Fuses, contactor, converter, receiver and control board of an electric vehicle, about 1 kg together, need a common carrier that lifts out of a closed bay 262 mm wide. Measured across and forward from the middle of its four M6 brackets at (±121, ±100) mm, the units have pairs of M4 threads in their feet: main fuse (-45, 32 and 92), converter fuse (-45, -33 and 3), contactor (-10, -95 and -55), converter (75, 40 and 96), receiver (-8, 53 and 83). The board has six 3.2 mm holes, at x 27 and 107, y -92, -42 and 8. A bulkhead stands at y -117, and a motor lies 22 mm below. Above the carrier, motor controllers reach 68 mm in from both side walls, and an isolator 42 mm from the bulkhead; they are fitted after it and must come out before it. The vehicle shakes; 100 a year.

The load is light and everything sits on one level, so a flat laser-cut sheet is enough. It measures 258 × 220 mm, which leaves 2 mm to each side wall and 7 mm to the bulkhead, and its corners are rounded by 5 mm.

In 5052-H32, 3 mm thick, it weighs about 0.46 kg; steel would weigh nearly three times that. The sheet is also soft enough for standoffs to be pressed into the six 4.2 mm holes under the board.

The units are screwed from below through 4.5 mm holes, so the whole set can be built on the bench. The four bracket holes are 7.5 mm for M6, which allows 0.75 mm of error each way in the brackets. 5052 resists corrosion, so the surface stays bare.

CAD program (CadQuery, mm):

```python
"""Equipment plate. x to the right, y forward; the middle of the four brackets is at (0, 410), and the underside at z = 0."""

import cadquery as cq

SIDES = (-1, 1)  # left, right
PLATE, WALL = 3, 4  # thickness of this plate; of the bay's side walls
CLEAR = {3: 3.2, 4: 4.5, 6: 6.6, 8: 9, 10: 11, 12: 13, 20: 21}
STANDOFF_HOLE = 4.2
WIDE_HOLE = 7.5
CHASSIS_X = 135
BAY_X = CHASSIS_X - WALL
EQUIPMENT_Y = (300, 520)
BRACKET = (20, 20, 12)
BRACKET_X = BAY_X - BRACKET[0] / 2
TRAY_SCREWS = [(side * BRACKET_X, y) for side in SIDES for y in (EQUIPMENT_Y[0] + 10, EQUIPMENT_Y[1] - 10)]
UNITS = {"Main fuse": ((-45, 472), 30), "Converter fuse": ((-45, 395), 18), "Contactor": ((-10, 335), 20), "Converter": ((75, 478), 28),
         "Receiver": ((-8, 478), 15)}  # place, half pitch of its screws
BOARD_AT = (67, 368)
BOARD_HOLES = [(x, y) for x in (-40, 40) for y in (-50, 0, 50)]
UNIT_SCREWS = [(x, y + way * half) for (x, y), half in UNITS.values() for way in SIDES]
STANDOFFS = [(BOARD_AT[0] + x, BOARD_AT[1] + y) for x, y in BOARD_HOLES]

plate = (
    cq.Workplane("XY")
    .center(0, sum(EQUIPMENT_Y) / 2)
    .rect(2 * (BAY_X - 2), EQUIPMENT_Y[1] - EQUIPMENT_Y[0])
    .extrude(PLATE)
    .edges("|Z")
    .fillet(5)
)
for places, diameter in ((TRAY_SCREWS, WIDE_HOLE), (UNIT_SCREWS, CLEAR[4]), (STANDOFFS, STANDOFF_HOLE)):
    plate = plate.cut(cq.Workplane("XY").pushPoints(places).circle(diameter / 2).extrude(PLATE))

result = plate
```
